A delivery robot's battery lies in a sheet-metal well that is open at both ends, behind removable side doors. Between the end of each well wall and the door there is a gap through which a wheel throws spray at the battery. This part closes it. Distances are outward from the robot's centre plane, heights from the floor.

- The well wall is upright and flat and ends at 205 mm. It has M4 threads at 198 mm, at heights 119 and 209.
- The door's inner face is at 248 mm, but only about 245 mm at height 113, where it slopes in.
- A ledge on the door passes overhead, its underside at height 220.
- The well's floor, which a bracket on the door carries on outward, has its top at height 105.
- The door comes off often and mustn't rub.
- Load: water and grit only. The battery's case and plug are waterproof to IP67, and the well drains at its ends.
- Four corners a robot, 240 a year.

Since only spray has to be stopped, a flat piece of 2 mm ABS is enough. It doesn't corrode, and a laser cuts it without a tool.

It measures 50 × 102 mm and reaches from 192 to 242 mm outward and from height 113 to 215. So it overlaps the well wall by 13 mm and leaves about 6 mm to the door, 3 mm where the door slopes in, and 5 mm under the ledge. The door can come and go without touching it. Below the piece, 8 mm stay open down to the floor. Some spray still gets in there, but it drains at the well's ends, and the battery is waterproof.

Two 4.5 mm holes lie 6 mm from the inner edge and from the ends. The outline is symmetrical about its middle height, so the same piece fits all four corners. The corners are rounded to 3 mm.

CAD program (FreeCAD, mm):

```python
"""Arch cheek. Carries the well's wall on to the door, and keeps a wheel's spray from the battery. In the flat: x outward, y up from its middle."""

import FreeCAD as App
import Part
from FreeCAD import Vector

CHEEK_Y0, CHEEK_Y1, CHEEK_Z0, CHEEK_Z1, CHEEK_T, CHEEK_EDGE = 192, 242, 113, 215, 2, 6
CLEAR = {3: 3.4, 4: 4.5, 5: 5.5, 6: 6.6, 8: 9}

CHEEK_SCREWS = [(CHEEK_Y0 + CHEEK_EDGE, z) for z in (CHEEK_Z0 + CHEEK_EDGE, CHEEK_Z1 - CHEEK_EDGE)]

middle = (CHEEK_Z0 + CHEEK_Z1) / 2
cheek = Part.makeBox(CHEEK_Y1 - CHEEK_Y0, CHEEK_Z1 - CHEEK_Z0, CHEEK_T, Vector(CHEEK_Y0, CHEEK_Z0 - middle, 0))
corners = [e for e in cheek.Edges if abs(e.CenterOfMass.z - CHEEK_T / 2) < 0.01]
cheek = cheek.makeFillet(3, corners)
holes = [Part.makeCylinder(CLEAR[4] / 2, CHEEK_T, Vector(y, z - middle, 0)) for y, z in CHEEK_SCREWS]
cheek = cheek.cut(holes)

result = cheek
Part.show(result)
```
